To swap a drone's battery by thumb, with at most 6 N, its case slides in from the tail and must lock itself; this lower half holds a 16 × 44 × 8 mm pouch cell and a connector of 7 × 4 mm with two 1 mm cut corners that stands 3.5 mm out of the nose. From a datum on the floor midway between the rotors (y to the nose), the bay is 19.5 mm wide, with rails at z = 13.45, a stop at y = 16.5, and a sill with its top at z = 9.4 and a 6 mm wide catch whose rear wall is at y = −25; a lid closes the case at z = 23.5. The lock must hold through 1 m drops, and 200,000 cases a year come from a mould with one sliding core at most.

An ABS moulding with 0.95 mm walls leaves about 0.5 mm beside the cell and 1 mm above it for tape and swelling.

The latch is part of the floor: a tongue cut free by 0.7 mm slits, with a hook that reaches 1 mm below the sill's top and a thumb tab under the tail. Its root is 13 mm ahead of the hook and above it, so pulling the pack draws the hook deeper. Pressing the tab lifts it. The floor above stops the tab's end after 3 mm. On a stiff tongue hinged at its root that would be 6.9°, and the hook would rise 13 × sin 6.9° = 1.6 mm. But the tongue bends along its length: with an even section and a firm root, the hook rises only 3 × 13² × (3 × 24.7 − 13) / (2 × 24.7³) = 1.0 mm, just what it needs. The floor round the root yields too and adds some, so the hook should clear, but with little to spare. I estimate 4 N for release; force and rise are both to be tested.

With a 35° ramp on the hook, pushing the case in misses the 6 N. By that estimate the bending tongue needs about 4 × (3 × 22 − 13) / (2 × 13) = 8.2 N straight up at the hook to rise 1 mm. Such a ramp stands at some 29° once the tongue has tilted, and friction of 0.25 adds 14°, so the push is tan 43° = 0.93 of the lift. Acting some 3.5 mm below the tongue, the push helps to bend it, and each newton saves 1.5 × 3.5 / 13 = 0.4 N of lift. That leaves a lift of 8.2 / (1 + 0.4 × 0.93) = 6.0 N and a push of 5.6 N. The lift also presses the case against the bay's roof, where friction adds 0.25 × 6.0 = 1.5 N: 7.1 N in all. So the ramp's lowest 1.1 mm, a little more than the hook's reach, stand at 18°, or some 12° when tilted. The lift is then 8.2 / (1 + 0.4 × tan 26°) = 6.9 N, and the push 3.4 + 1.7 = 5.1 N. The connector's grip is not in these sums, so the whole push is to be tested too. Its contacts meet after the ramp, while the hook still rides on the sill: the lift there is 8.2 / (1 + 0.4 × 0.25) = 7.5 N, and friction at sill and roof takes 2 × 0.25 × 7.5 = 3.8 N. So I ask the connector's designer for contacts that plug in with 2.2 N at most.

The gentle ramp makes the hook up to 3.5 mm thick, the last of the case to cool. A 0.5 mm radius spares the corner where it meets the tongue.

The hook has 0.5 mm of play behind it, up to the catch's rear wall, because it swings aft as it lifts. One slide from the tail forms the room over the tab.

The nose is bevelled 1.1 mm at the sides and below to find the bay. A notch with matching cut corners centres the connector.

CAD program (build123d, mm):

```python
"""Battery tray."""

import math
from build123d import *

DRAFT = 1  # degrees
SHUT_OFF = 3  # degrees, on the edges along which a mould's halves shut
SHUT_SLOPE = math.tan(math.radians(SHUT_OFF))
ABS_WALL = 0.95
PACK_X, PACK_LOW, PACK_TOP, PACK_FRONT, PACK_END, PACK_CORNER = 9.55, 13.5, 24.6, 16.5, -36.2, 1.4
PACK_RIM, PACK_FLOOR, PACK_FILLET = PACK_TOP - 1.1, PACK_LOW + ABS_WALL, 0.5
PACK_HEEL, PACK_TAIL, PACK_TAIL_LOW, PACK_LEAD = 12, -42.4, 20.5, (1.1, 1.9)  # the lead-in round the nose: across, along
CELL, CELL_END, CELL_PLAY = (16, 44, 8), -30.8, 0.5  # well forward, for balance; 1 above it is left for its tape and for swelling
LATCH_W, LATCH_Z, LATCH_NECK, LATCH_SPRING, LATCH_SLIT = 12.6, 9.6, 5.4, 10, 0.7
LATCH_ROOT = -11.5
LATCH_WINDOW = -23.2
SILL_Z = 9.4
CATCH_Y = -25
LATCH_BITE = 1
LATCH_PLAY = 0.5
LATCH_RAMP, LATCH_RAMP_H = 18, LATCH_BITE + 0.1  # degrees and height; above some 26 degrees the push passes 6 N
PAD_X, PAD_Z = 7, 12.4  # the floor is thicker round the root
LATCH_OVER = [(LATCH_ROOT - 0.5, PACK_FLOOR), (-20.5, 13.1), (-24.5, 11.6), (PACK_END, 10.5)]
LATCH_UNDER = [(-20, 11.3, PACK_FILLET), (LATCH_ROOT - 0.5, PAD_Z)]
JACK_W = 7
JACK_H = 4
JACK_KEY = 1
JACK_PLAY = 0.05
JACK_BACK, JACK_FACE, JACK_Z = PACK_FRONT - 2, PACK_FRONT + 3.5, PACK_RIM - JACK_H / 2


def outline(points, plane=Plane.XY):
    """A polygon; a third number rounds that corner."""
    if sum(a[0] * b[1] - a[1] * b[0] for a, b in zip(points, [*points[1:], points[0]])) < 0:
        points = points[::-1]
    with BuildSketch(plane) as sketch:
        Polygon(*[p[:2] for p in points], align=None)
        for p in points:
            if len(p) > 2:
                fillet(sketch.vertices().sort_by_distance((*p[:2], 0))[0], p[2])
    return sketch.sketch


def whole(half):
    """The corners of a symmetric outline from those of its right half."""
    return [*half, *[(-p[0], *p[1:]) for p in reversed(half) if p[0]]]


def oblong(x0, x1, y0, y1, *corner):
    return [(x0, y0, *corner), (x1, y0, *corner), (x1, y1, *corner), (x0, y1, *corner)]


def post(points, z0, z1, lean=DRAFT):
    """An outline at z0, drawn up or down to z1 and narrowing by the draft."""
    with BuildPart() as prism:
        extrude(outline(points, Plane.XY.offset(z0)), amount=z1 - z0)
        if lean:
            draft(prism.faces().filter_by(lambda f: abs(f.normal_at().Z) < 0.5), Plane((0, 0, z0), z_dir=(0, 0, z1 - z0)), lean)
    return prism.part.solid()


def pin(x, y, d, z0, z1, lean=0):
    """A round post from z0 up or down to z1."""
    plane, h = Plane((x, y, z0), z_dir=(0, 0, z1 - z0)), abs(z1 - z0)
    return Solid.make_cone(d / 2, d / 2 - h * math.tan(math.radians(lean)), h, plane) if lean else Solid.make_cylinder(d / 2, h, plane)


def across(points, x0, x1):
    """A side profile (y, z), drawn from x0 to x1."""
    return Solid.extrude(outline(points, Plane.YZ.offset(x0)).face(), (x1 - x0, 0, 0))


def along(points, y0, y1):
    """A profile (x, z), drawn from y0 to y1."""
    return Solid.extrude(outline(points, Plane.XZ.offset(-y0)).face(), (0, y1 - y0, 0))


def pair(*shapes):
    """Features of the right side together with their mirror images."""
    return [s for shape in shapes for s in (shape, shape.mirror(Plane.YZ))]


def pack_tail(grow=0):
    return [(PACK_X + grow, PACK_TAIL + 1.7 - grow, 2.6 + grow), (0, PACK_TAIL - 0.3 - grow, 20)]


def pack_nose(grow=0):
    (side, back), lean = PACK_LEAD, 0.4 * grow
    return [(PACK_X - side + lean, PACK_FRONT + grow), (PACK_X + grow, PACK_FRONT - back + lean)]


def jack_section(grow=0):
    x, top, low, key = JACK_W / 2 + grow, JACK_Z + JACK_H / 2 + grow, JACK_Z - JACK_H / 2 - grow, JACK_KEY + 0.6 * grow
    return whole([(x - key, low), (x, low + key), (x, top)])


def jack_notch(y0, y1):
    """The jack's seat in the tray's nose. The cut corners centre it; the sides lean, and take the glue."""
    key, (x, knee), (_, top), *_ = jack_section(JACK_PLAY)
    return along(whole([key, (x, knee), (x + (top - knee) * SHUT_SLOPE, top)]), y0, y1)


def latch_outline(grow=0):
    """Spring, neck and thumb tab, from the root to the tail."""
    spring, neck, tab = LATCH_SPRING / 2 + grow, LATCH_NECK / 2 + grow, LATCH_W / 2 + grow
    return whole([(spring, LATCH_ROOT + 1), (spring, -17), (neck, -22), (neck, -29.3 + grow), (tab, -31.3 + grow, 1), (tab, PACK_END - 10 * grow, 1.5)])


def latch_window(grow=0):
    """The opening in the floor that the spring lies in; its slits end in round holes."""
    top, hole = PACK_FLOOR + 1, 2 * LATCH_SLIT
    opening = post(latch_outline(LATCH_SLIT + grow), top, LATCH_Z, 0) & post(oblong(-PACK_X, PACK_X, LATCH_WINDOW - grow, LATCH_ROOT), top, LATCH_Z, 0)
    return opening.solid().fuse(*pair(pin((LATCH_SPRING + hole) / 2 + 0.05, LATCH_ROOT, hole + 2 * grow, top, LATCH_Z))).solid()


def latch_gap(grow=0):
    """The room between the tab and the floor, which is the latch's stop; it widens toward the tail."""
    plan = whole([(LATCH_NECK / 2 + LATCH_SLIT, LATCH_WINDOW), (LATCH_NECK / 2 + LATCH_SLIT + 0.1, -28.6), (LATCH_W / 2 + 0.3 + grow, -30.6), (LATCH_W / 2 + 0.5 + grow, PACK_END - 10)])
    return post(plan, LATCH_Z, PACK_LOW + grow, 0)


rim, floor, inner = PACK_RIM, PACK_FLOOR, PACK_X - ABS_WALL
lean = lambda z: (rim - z) * math.tan(math.radians(0.55))
(rise, back), hook, barb = PACK_LEAD, CATCH_Y + LATCH_PLAY, SILL_Z - LATCH_BITE
with BuildPart() as room:
    add(post(whole([*pack_nose(-ABS_WALL), (inner, PACK_END + ABS_WALL - lean(floor))]), rim, floor, 0.55))
    add(across([(PACK_FRONT - back - 0.3, floor), (PACK_FRONT, floor + rise + 0.2), (PACK_FRONT, floor)], -11, 11), mode=Mode.SUBTRACT)
    add(pair(post(oblong(3, 4.1, PACK_END, CELL_END - CELL_PLAY + 0.05), PACK_LOW, floor + CELL[2] / 2, 0.6)), mode=Mode.SUBTRACT)  # ribs behind the cell
    fillet(room.edges().filter_by(lambda e: e.center().Z < rim - 0.1 and not e.is_interior), PACK_FILLET)
with BuildPart() as tail_room:
    add(post(whole([(inner, PACK_END - 0.15), *pack_tail(-ABS_WALL)]), rim, PACK_TAIL_LOW + ABS_WALL, 0.55))
    fillet(tail_room.edges().filter_by(lambda e: e.center().Z < rim - 0.1 and (e.center().Z < PACK_TAIL_LOW + 1 or e.center().Y > PACK_END - 1)), PACK_FILLET)
with BuildPart() as heel_room:
    add(post(oblong(0.1 - inner, inner - 0.1, PACK_END + ABS_WALL, PACK_END + 7), PACK_HEEL - 1, PACK_LOW))
    fillet(heel_room.edges().filter_by(lambda e: e.center().Z > PACK_HEEL and e.center().Y < PACK_END + 6), PACK_FILLET)
with BuildPart() as latch:
    barbed = [(PACK_END - 1, LATCH_Z), (hook, LATCH_Z), (hook + 0.03, barb), (hook + 0.4, barb),
              (hook + 0.4 + LATCH_RAMP_H / math.tan(math.radians(LATCH_RAMP)), barb + LATCH_RAMP_H)]
    add(across([(LATCH_ROOT + 0.5, PAD_Z), (LATCH_ROOT + 0.5, floor), *LATCH_OVER, (PACK_END - 1, LATCH_OVER[-1][1]), *barbed, *LATCH_UNDER], -PACK_X, PACK_X))
    add(post(latch_outline(), floor, barb, 0.55), mode=Mode.INTERSECT)
    add(post(oblong(1.1 - LATCH_W / 2, LATCH_W / 2 - 1.1, PACK_END + 1.1, PACK_END + 3.9, 0.8), LATCH_Z, LATCH_Z + 0.15, 20), mode=Mode.SUBTRACT)  # thumb grip
with BuildPart() as tray:
    add(along(whole([(PACK_X, rim), (PACK_X - lean(PACK_LOW), PACK_LOW, PACK_CORNER)]), PACK_END + 2, PACK_FRONT))
    # Lead-ins at the nose's corners and under it
    add(post(whole([*[(x + 0.4 * k, y - 0.4 * k * back / rise) for k, (x, y) in enumerate(pack_nose())], (PACK_X + 1, PACK_END)]), rim, PACK_HEEL, 0.55), mode=Mode.INTERSECT)
    add(across([(PACK_FRONT - back, PACK_LOW), (PACK_FRONT, PACK_LOW + rise), (PACK_FRONT, PACK_HEEL), (PACK_FRONT - back, PACK_HEEL)], -11, 11), mode=Mode.SUBTRACT)
    # Heel and tail
    add(post(oblong(-PACK_X, PACK_X, PACK_END - lean(PACK_HEEL), PACK_END + 6), rim, PACK_HEEL, 0.55))
    add(post(whole([(PACK_X, PACK_END + 1), *pack_tail()]), rim, PACK_TAIL_LOW, 0.55))
    fillet(tray.edges().filter_by(Axis.X).filter_by(lambda e: e.is_interior and e.center().Y < PACK_END), PACK_FILLET)
    # Rooms for the cell, in the tail and under the heel
    add([room.part, tail_room.part, heel_room.part], mode=Mode.SUBTRACT)
    # Latch; over its tab the floor has draft for the slide
    add(across([(LATCH_ROOT - 6, PACK_LOW), (LATCH_ROOT - 2, PAD_Z), (LATCH_ROOT + 4, PAD_Z), (LATCH_ROOT + 10, PACK_LOW)], -PAD_X, PAD_X))
    add([latch_window(), latch_gap()], mode=Mode.SUBTRACT)
    add(latch_gap(0.1) & across([(LATCH_WINDOW, PACK_LOW - 0.13), (LATCH_WINDOW, floor), (PACK_END + 0.2, floor), (PACK_END + 0.2, PACK_LOW)], -PACK_X, PACK_X))
    add(latch.part)
    add(jack_notch(JACK_BACK, JACK_FACE), mode=Mode.SUBTRACT)

result = tray.part
```
